A displacer 21.8 mm in diameter slides in this tube, the colder of two helium cylinders in a cryopump made 400 times a year. Measured from its lower end, the tube stands in a 26 mm hole 7 mm deep at about 77 K, and its open upper end at 135 mm is capped by a copper sleeve of 24 mm bore that reaches down to 115 mm and sits at 20 K. The displacer's 22 mm seal, 22.4 mm across when free, enters from below and then runs between 2.2 and 30.2 mm; the tube holds 24 bar with vacuum outside and may leak no more than 0.3 W of heat to the cold end.

Heat leak sets the wall, not pressure. I take 304L, which conducts poorly and brazes well, and turn the tube to 23.9 mm over a 22 mm bore.

The 0.95 mm wall has 68 mm² of section, and 103 mm of it lies free between collar and sleeve. Between 20 and 77 K this steel passes about 310 W/m, so the leak is 310 × 68e-6 / 0.103 = 0.20 W. Twice the wall would pass 0.43 W. Pressure stresses it to only 2.5 × 11 / 0.95 = 29 MPa.

A collar of 25.95 mm, 12 mm long, centres the tube in its hole with 0.05 mm of play for braze. The mouth opens to 23 mm to gather the seal. That taper is only 1.8 mm long, because the seal comes down to 2.2 mm. The outside is turned true to the bore for an even wall, and the bore is honed after brazing.

The model, in build123d:

```python
"""Second cylinder."""

from build123d import *

def steps(z, *lands, ends=(0.5, 0.5)):
    """A turned outline [(diameter, z), ...] from z through lands (diameter, up to); ends: chamfers, negative in a bore."""
    line = []
    for d, to in lands:
        line += [(d, z), (d, to)]
        z = to
    (d0, z0), (d1, z1) = line[0], line[-1]
    if ends[0]:
        line[:1] = [(d0 - 2 * ends[0], z0), (d0, z0 + abs(ends[0]))]
    if ends[1]:
        line[-1:] = [(d1, z1 - abs(ends[1])), (d1 - 2 * ends[1], z1)]
    return line


BRAZE = 0.05
BORE_2 = 22
TUBE_2 = 23.9
STEP_Z = 326
STATION_2_Z = 470
STATION_T = 8
CYLINDER_2_L = STATION_2_Z - STATION_T - STEP_Z - 1
SECOND_CYLINDER = steps(0, (26 - BRAZE, 12), (TUBE_2, CYLINDER_2_L), ends=(0.3, 0)), [(BORE_2 + 1, 0), (BORE_2, 1.8), (BORE_2, CYLINDER_2_L)]


def turned(outside, inside=()):
    inside = inside or [(0, outside[0][1]), (0, outside[-1][1])]
    with BuildPart() as part:
        with BuildSketch(Plane.XZ):
            Polygon(*[(d / 2, z) for d, z in outside + inside[::-1]], align=None)
        revolve(axis=Axis.Z)
    return part.part


result = turned(*SECOND_CYLINDER)
```
